- End wall of a drone's foam wing; the upturned tip is glued against it.
- Datum: the aircraft's nose, y aft, z up. The rib stands fore and aft, 756 to 759 from the centreline.
- Wing section here: y = 407 to 706, about 27 thick at y = 466, 12 at the elevon's hinge (y = 649) and 2 at the rear edge.
- The foam ends at the hinge. Behind it the elevon moves, with 3 mm to spare.
- A 10 mm spar passes through at y = 479, z = -2, swept back 27 degrees from square to the rib.
- The tip slides on along that spar, and brings a 7 mm peg at y = 590, z = 2.
- Side load from the tip: about 3 N in cruise, 8 N in a fast dive.
- Rain and snow. Two per aircraft, 400 a year.

The rib closes the foam and gives the tip a hard face to glue to. The loads are a few newtons, so 3 mm plywood is ample, and a laser cuts the full wing section in one pass. I carry it past the hinge to the rear edge, so that it also guards the end of the elevon. That part is exposed, so the rib is painted.

The holes need thought because the laser cuts square while the spar crosses at 27 degrees. Over 3 mm of wood the spar shifts by 1.5 mm, and its slanted section is longer than its diameter. Its slot is therefore 13.0 × 10.2 mm. The peg moves the same way as the tip slides on, so its hole is a slot too, 8.8 × 7.3 mm: free along the chord, close in height, so the tip can't rotate on the spar.

Three more slots save weight: one ahead of these holes, one between them and one behind.

CAD program (CadQuery, mm):

```python
"""Tip rib."""

import math
import cadquery as cq

PLY = 3
PLAY, PRINT_PLAY = 0.2, 0.3  # of glued slots and seats: cut, and printed
ROOT_X = 100  # joint between centre section and wing
TIP_X = 759  # joint between wing and winglet
LE_ROOT, LE_SWEEP = 27, 30
HINGE_X, HINGE_Y, HINGE_Z, HINGE_SWEEP = 172, 447, 8, 19  # inner end of the elevon's hinge
HINGE_T = 12  # thickness of the wing at the hinge
ELEVON_CHORD, TE_T = 54, 2
TOP_SLOPE = 5  # of the flat rear of the reflexed section
FLAT = 40  # the section is flat from this far ahead of the hinge
DROOP = 6  # of the tip's leading edge: the washout
NOSE_POLE = {1: (19, 11), -1: (-16, -8)}  # upper and lower skin, at root and tip: fullness of the nose
CREST_POLE = {1: (54, 23), -1: (-23, -11)}  # and of the crest
CREST_AT, SHOULDER_AT = 0.22, 0.62  # along the curved part of the chord
FRAME_Z = -2
SPAR_D = 10
SPAR_X = 120
SPAR_Y = 154
SPAR_SWEEP = 27
TIP_RIB_SLOTS = ((446, -2, 38, 14), (535, 2, 80, 17), (625, 2, 44, 8))
PEG_D = 7
PEG_Y = 590
POD_HALF = 216


def cos(degrees):
    return math.cos(math.radians(degrees))


def tan(degrees):
    return math.tan(math.radians(degrees))


BOTTOM_RISE = (HINGE_T - TE_T) / ELEVON_CHORD - tan(TOP_SLOPE)


def leading_edge(x):
    return LE_ROOT + (x - ROOT_X) * tan(LE_SWEEP)


def hinge_line(x):
    return HINGE_Y + (x - HINGE_X) * tan(HINGE_SWEEP)


def rear_height(p, skin):
    """Height of the flat rear of the section over the hinge, p behind it."""
    return -p * tan(TOP_SLOPE) if skin > 0 else p * BOTTOM_RISE - HINGE_T


def rear_point(x, p, skin):
    return hinge_line(x) + p / cos(HINGE_SWEEP), HINGE_Z + rear_height(p, skin)


def wing_poles(x, skin):
    """Of the section at x, from the nose to where the flat begins."""
    share = (x - ROOT_X) / (TIP_X - ROOT_X)
    nose_y, nose_z = leading_edge(x), -DROOP * (x - POD_HALF) / (TIP_X - POD_HALF)
    end = rear_point(x, -FLAT, skin)
    chord = end[0] - nose_y
    nose_pole, crest_pole = (a * (1 - share) + b * share for a, b in (NOSE_POLE[skin], CREST_POLE[skin]))
    return [
        (nose_y, nose_z),
        (nose_y, nose_z + nose_pole),
        (nose_y + CREST_AT * chord, crest_pole),
        rear_point(x, -FLAT - (1 - SHOULDER_AT) * chord * cos(HINGE_SWEEP), skin),
        end,
    ]


def rib_outline(x, to):
    """The wing's section at x, laid flat: y along x, z along y."""
    upper, lower = (wing_poles(x, skin) + [rear_point(x, to, skin)] for skin in (1, -1))
    return (
        cq.Sketch()
        .bezier(upper[:5])
        .segment(upper[4], upper[5])
        .segment(upper[5], lower[5])
        .segment(lower[5], lower[4])
        .bezier(lower[4::-1])
        .assemble()
    )


slant = PLY * tan(SPAR_SWEEP)  # the winglet goes on along the spar
spar_slot = SPAR_D + PLAY

section = (
    rib_outline(TIP_X - PLY / 2, ELEVON_CHORD)
    .push([(PEG_Y + slant / 2, 2)])
    .slot(slant, PEG_D + PRINT_PLAY, mode="s")
    .push([(SPAR_Y + (TIP_X - PLY / 2 - SPAR_X) * tan(SPAR_SWEEP), FRAME_Z)])
    .slot(spar_slot / cos(SPAR_SWEEP) + slant - spar_slot, spar_slot, mode="s")
)
for y, z, length, height in TIP_RIB_SLOTS:
    section = section.push([(y, z)]).slot(length - height, height, mode="s")  # lightening
section = section.reset().clean()

result = cq.Workplane("XY").placeSketch(section).extrude(PLY)
```
